This skeleton of a robot hand's palm joins fingers, thumb and wrist; 1,000 a year. X runs forward from the arm's face, Y to the thumb, Z out of the back, from the wrist axis. A wrist flange with a 10.1 mm high groove meets it at X 10.5, with M3 screws at Y ±4.5 and ±13, Z −3. Finger joints lie at X/Y 136.6/29, 137/9.7, 136.7/−9.7 and 135.3/−29, splayed 2°, 0°, −3° and −6°. Their brackets are 6.4 wide, with soles at Z −4 and M2 screws 10.8 and 15 behind the joint. Each finger's servo, 10.8 wide and 24.8 deep, pushes 150 N from a Ø3 × 12 cross pin 57.85 behind the joint at Z 10. A 1 mm plate, screwed on at Z 11.5, keeps these pins from lifting. Another servo lies across the underside at X 66, up to Z −3.8 as it tilts, pinned at Y −30.65, Z −9.5. The thumb's support seats at Z −3.2, with M2 screws at X/Y 54/17.3, 66/17.3 and 66/24.5. The frame also carries the hand's covers and, at Z 5.3, a circuit board whose two converters it cools. Fingers carry 5 kg at X 179.

Servo thrust and the 5 kg load both pass through this part, so it is one piece, milled from 6061-T6.

The servo across the underside needs a bay. The web left above it is 5.2 mm thick, from Z −3.2 to 2, and about 42 mm wide at its rear root. The load's moment there is 49 N × 132 mm = 6.5 N·m, which gives 34 MPa against a yield of about 240. The root has a 2 mm radius.

A raised block, up to Z 11.5, holds the finger servos' cross pins in seats 3.04 mm wide. The seats and the 6.46 mm bracket grooves are open toward the back, so that whole fingers drop in and one set-up cuts them all. The servo windows are 12.7 mm wide for 10.8 mm cases, with their rear corners relieved by 0.4 mm, so that the thrust goes into the pins and not the cases. The windows' corners have a radius of 2.6 mm for the cutter.

CAD program (build123d, mm):

```python
"""Palm frame."""

import math
from build123d import *

CORNER = 2.6                    # inside corners of milled pieces
PITCH = 19.3
FINGERS = {"index": (136.6, 1.5 * PITCH, 2, 47, 31), "middle": (137, 0.5 * PITCH, 0, 49.3, 40),
           "ring": (136.7, -0.5 * PITCH, -3, 47, 46), "little": (135.3, -1.5 * PITCH, -6, 41.3, 39)}
SWING_AXIS = (60, 20.5, -17)
SERVO_FRONT = 40.5
FINGER_ANCHOR = (-57.85, 10)
SWING_ANCHOR = (-51.15, 7.5)
SWING_SERVO_X = 66
AXLE = 3
AXLE_RUN = 3.03
TONGUE = 3.2
BRACKET_SCREWS, BRACKET_PIN, BRACKET_FLOOR, BRACKET_TAIL = (-10.8, -15), (-12.9, 1.7), -4, -17.1
SUPPORT_SCREWS = [(54, 17.3), (66, 17.3), (66, 24.5)]
SPRING_PIN = 1.5
CENTRING_DEEP = 7
POST_X = 36.5
FLANGE_SCREWS = (-13, -4.5, 4.5, 13)
FOOT_X, FRAME_SIDE, ANCHOR_FACE, HEADS, EYE_GAP = 10.5, 37, 60, (72.6, 84), 6.4
M2_DEEP, M3_DEEP, ANCHOR_SHOULDER, ANCHOR_THREAD, ANCHOR_SEAT, ANCHOR_DEEP = 5, 8, 12, 5, 11.7, 17.8
BOSS_BOTTOM, FRAME_BOTTOM, DECK, PAD_SEAT, BOARD_Z, RAIL_TOP, HEAD_TOP = -12.5, -8, 2, 3.5, 5.3, 6.5, 11.5
BAY, BAY_SIDE, BAY_TOP, BAY_ROOT = (45, 73.6), -27.1, -3.2, 2       # the plain web over the swing servo's bay carries the whole hand
WINDOW_REAR, WINDOW_HALF, WINDOW_RELIEF = 2.6, 6.35, 0.4            # a finger servo's window, from its anchor
KEEPER_SCREWS = [(74.8, -14.3), (74.8, 1.6), (74.8, 18.2)]
PALM_SCREWS = [(90, -15.7), (90, 1.2), (112, -17.5), (112, 18.9)]
BOARD_SCREWS = [(37.5, -14.3), (37.5, 14.3)]
BOARD_RESTS = [(59, -15), (59, 15.8)]                               # the board is screwed down behind the bay only; its front lies loose on these
CONVERTERS = {"+8VA": (17.8, -5.5), "+8VB": (43.4, 2.4)}            # a gap pad under each leads its heat into the frame
GAP_PAD = 6
BACK_SCREWS, BACK_SCREW_Z = [(76.5, 39.1), (122.5, 39.5)], 4.2      # X, and Y of the head
KNUCKLES = [Pos(x, y, 0) * Rot(0, 0, splay) for x, y, splay, _, _ in FINGERS.values()]
SWING_PIN = (SWING_AXIS[1] + SWING_ANCHOR[0], SWING_AXIS[2] + SWING_ANCHOR[1])
ANCHOR_MOUTH = Pos(ANCHOR_FACE, *SWING_PIN) * Rot(0, -90, 0)
FLANGE_HEADS = [Pos(CENTRING_DEEP, y, (DECK + FRAME_BOTTOM) / 2) * Rot(0, -90, 0) for y in FLANGE_SCREWS]
BACK_HEADS = [Pos(x, side * y, BACK_SCREW_Z) * Rot(-90 * side, 0, 0) for x, y in BACK_SCREWS for side in (1, -1)]
SIDE_TAPS = [head * Pos(0, 0, FRAME_SIDE - abs(head.position.Y)) for head in BACK_HEADS]


def belt(*wheels):
    """The face inside a belt laid anticlockwise round wheels (x, y, r); it passes inside those with a negative radius."""
    normals = [math.atan2(b[1] - a[1], b[0] - a[0]) - math.acos((a[2] - b[2]) / math.dist(a[:2], b[:2]))
               for a, b in zip(wheels, wheels[1:] + wheels[:1])]

    def rim(wheel, angle):
        return wheel[0] + wheel[2] * math.cos(angle), wheel[1] + wheel[2] * math.sin(angle)

    edges = []
    for k, wheel in enumerate(wheels):
        on, off = normals[k - 1], normals[k]
        if wheel[2]:
            wrap = (off - on) % math.copysign(math.tau, wheel[2])
            edges.append(Edge.make_three_point_arc(rim(wheel, on), rim(wheel, on + wrap / 2), rim(wheel, off)))
        edges.append(Edge.make_line(rim(wheel, off), rim(wheels[(k + 1) % len(wheels)], off)))
    return Face(Wire(edges))


def rounded(*corners):
    """The face inside anticlockwise corners (x, y, fillet radius)."""
    wheels = []
    for k, (x, y, radius) in enumerate(corners):
        back, on = ((Vector(*corners[(k + step) % len(corners)][:2]) - Vector(x, y)).normalized() for step in (-1, 1))
        sine = on.cross(back).Z
        centre = Vector(x, y) + (back + on) * (radius / abs(sine) if radius else 0)
        wheels.append((centre.X, centre.Y, math.copysign(radius, sine)))
    return belt(*wheels)


DOWN = (Align.CENTER, Align.CENTER, Align.MAX)


def tapped(size, pitch, depth):
    """The room of a blind tapped hole below z = 0, with the drill's overrun."""
    return Pos(0, 0, -depth) * Solid.make_cylinder(size / 2, depth) + Pos(0, 0, -depth - 3 * pitch) * Solid.make_cylinder((size - pitch) / 2, 3 * pitch)


with BuildPart() as frame:
    with BuildSketch(Plane.XY.offset(FRAME_BOTTOM)):
        add(rounded((FOOT_X, -17, 0), (41, -17, 6), (49, -23, 3), (ANCHOR_FACE, -23, 4), (ANCHOR_FACE, -33.7, 1), (68, -35, 0), (74, -FRAME_SIDE, 0),
                    (126, -FRAME_SIDE, 1), (128.2, -15, 0), (128.7, 10, 0), (128, FRAME_SIDE, 1), (73, FRAME_SIDE, 3), (61.5, 28, 2),
                    (61.5, 20.8, CORNER), (47, 20.8, 3), (41, 17, 6), (FOOT_X, 17, 0)))
    extrude(amount=HEAD_TOP - FRAME_BOTTOM)
    for floor, x0, x1, half in ((DECK, 0, HEADS[0], 45), (RAIL_TOP, HEADS[1], 140, 45), (DECK, HEADS[1], 140, 32.8)):
        with BuildSketch(Plane.XY.offset(floor)):   # web, side rails and middle rails
            with Locations(((x0 + x1) / 2, 0)):
                RectangleRounded(x1 - x0, 2 * half, CORNER)
        extrude(amount=20, mode=Mode.SUBTRACT)
    with BuildSketch(Plane.XY.offset(RAIL_TOP)):    # room for the cover's shoulders
        with Locations((80, 39.8), (80, -36.5)):
            Rectangle(30, 10)
    extrude(amount=20, mode=Mode.SUBTRACT)
    with BuildSketch(Plane.XY.offset(DECK)):        # and for the corner of the index finger's servo
        with Locations(KNUCKLES[0] * Pos(FINGER_ANCHOR[0] + SERVO_FRONT - 1, 3.7)):
            Circle(CORNER)
    extrude(amount=5, mode=Mode.SUBTRACT)
    with BuildSketch(Plane.XY.offset(DECK)):        # seats for the gap pads; the front one runs into the neck's post
        with Locations(CONVERTERS["+8VA"]):
            RectangleRounded(GAP_PAD + 1, GAP_PAD + 1, 1)
        add(belt((POST_X, 0, 3), (*CONVERTERS["+8VB"], 0.75 * GAP_PAD)))
    extrude(amount=PAD_SEAT - DECK)
    with BuildSketch(Plane.XY.offset(DECK)):        # posts under the board
        with Locations(*BOARD_SCREWS, (POST_X, 0)):
            Circle(2.5)
        with Locations(BOARD_RESTS):
            Circle(1.5)
    extrude(amount=BOARD_Z - DECK)
    with BuildSketch(Plane.XY.offset(FRAME_BOTTOM)):        # boss for the swing servo's anchor
        with Locations((ANCHOR_FACE, SWING_PIN[0])):
            RectangleRounded(ANCHOR_SHOULDER + ANCHOR_THREAD + 2, 5.8, 1, align=(Align.MIN, Align.CENTER))
    extrude(amount=BOSS_BOTTOM - FRAME_BOTTOM)
    with BuildSketch(Plane.XY.offset(BAY_TOP)):     # bay for that servo and the thumb's support, and a pocket behind it
        add(rounded((BAY[0] + BAY_ROOT, BAY_SIDE, 0), (BAY[1], BAY_SIDE, CORNER), (BAY[1], 45, 0), (BAY[0] + BAY_ROOT, 45, 0)))
        with Locations((SWING_SERVO_X, SWING_PIN[0])):
            Rectangle(EYE_GAP, 16)
        with Locations((31.5, 0)):
            RectangleRounded(17, 20, 4.5)
    extrude(amount=-20, mode=Mode.SUBTRACT)
    with BuildSketch(Plane.XZ):                     # the bay's rear wall, with a round root where the web bends most
        add(rounded((BAY[0], BOSS_BOTTOM, 0), (BAY[0] + 5, BOSS_BOTTOM, 0), (BAY[0] + 5, BAY_TOP, 0), (BAY[0], BAY_TOP, BAY_ROOT)))
    extrude(amount=30, both=True, mode=Mode.SUBTRACT)
    anchor = FINGER_ANCHOR[0]
    rear, front = anchor + WINDOW_REAR, BRACKET_TAIL + 0.2
    with BuildSketch():                             # a window for each finger's servo and its lead
        with Locations(KNUCKLES):
            add(rounded((rear, -WINDOW_HALF, CORNER), (front, -WINDOW_HALF, CORNER), (front, WINDOW_HALF, CORNER), (rear, WINDOW_HALF, CORNER)))
            with Locations((rear + CORNER, 0)):     # the rear corners clear the case, so that all its thrust passes through the force cell
                SlotOverall(2 * (WINDOW_HALF + WINDOW_RELIEF), 2 * CORNER, rotation=90)
            with Locations((anchor, 0)):
                SlotOverall(18, EYE_GAP)
    extrude(amount=20, both=True, mode=Mode.SUBTRACT)
    with BuildSketch(Plane.XY.offset(HEAD_TOP - AXLE)):     # seats for the anchor pins
        with Locations([knuckle * Pos(anchor, 0) for knuckle in KNUCKLES]):
            RectangleRounded(AXLE + 0.04, 13.8, 1.3)
    extrude(amount=AXLE, mode=Mode.SUBTRACT)
    with BuildSketch(Plane.XY.offset(BRACKET_FLOOR)):       # grooves for the knuckle brackets
        with Locations([knuckle * Pos(-13, 0) for knuckle in KNUCKLES]):
            Rectangle(16, 2 * TONGUE + 0.06)
    extrude(amount=20, mode=Mode.SUBTRACT)
    with BuildSketch():
        with Locations([knuckle * Pos(x, 0) for knuckle in KNUCKLES for x in BRACKET_SCREWS], SUPPORT_SCREWS, PALM_SCREWS):
            Circle(1.1)
        with Locations([knuckle * Pos(*BRACKET_PIN) for knuckle in KNUCKLES]):
            Circle(SPRING_PIN / 2)
        with Locations((POST_X, 0)):
            Circle(1.25)
    extrude(amount=20, both=True, mode=Mode.SUBTRACT)
    with Locations([(x, y, DECK) for x, y in SUPPORT_SCREWS]):
        Cone(1.1, 2.25, 1.15, align=DOWN, mode=Mode.SUBTRACT)
    with Locations([Pos(x, y, HEAD_TOP) for x, y in KEEPER_SCREWS], [Pos(x, y, BOARD_Z) for x, y in BOARD_SCREWS], SIDE_TAPS):
        add(tapped(2, 0.4, M2_DEEP), mode=Mode.SUBTRACT)
    with Locations([head * Pos(0, 0, CENTRING_DEEP - FOOT_X) for head in FLANGE_HEADS]):
        add(tapped(3, 0.5, M3_DEEP), mode=Mode.SUBTRACT)
    with Locations(ANCHOR_MOUTH):                   # slip fit, seat and thread for the shoulder screw
        Cylinder(AXLE_RUN / 2, ANCHOR_SEAT, align=DOWN, mode=Mode.SUBTRACT)
        add(tapped(2.5, 0.45, ANCHOR_DEEP), mode=Mode.SUBTRACT)

result = frame.part
```
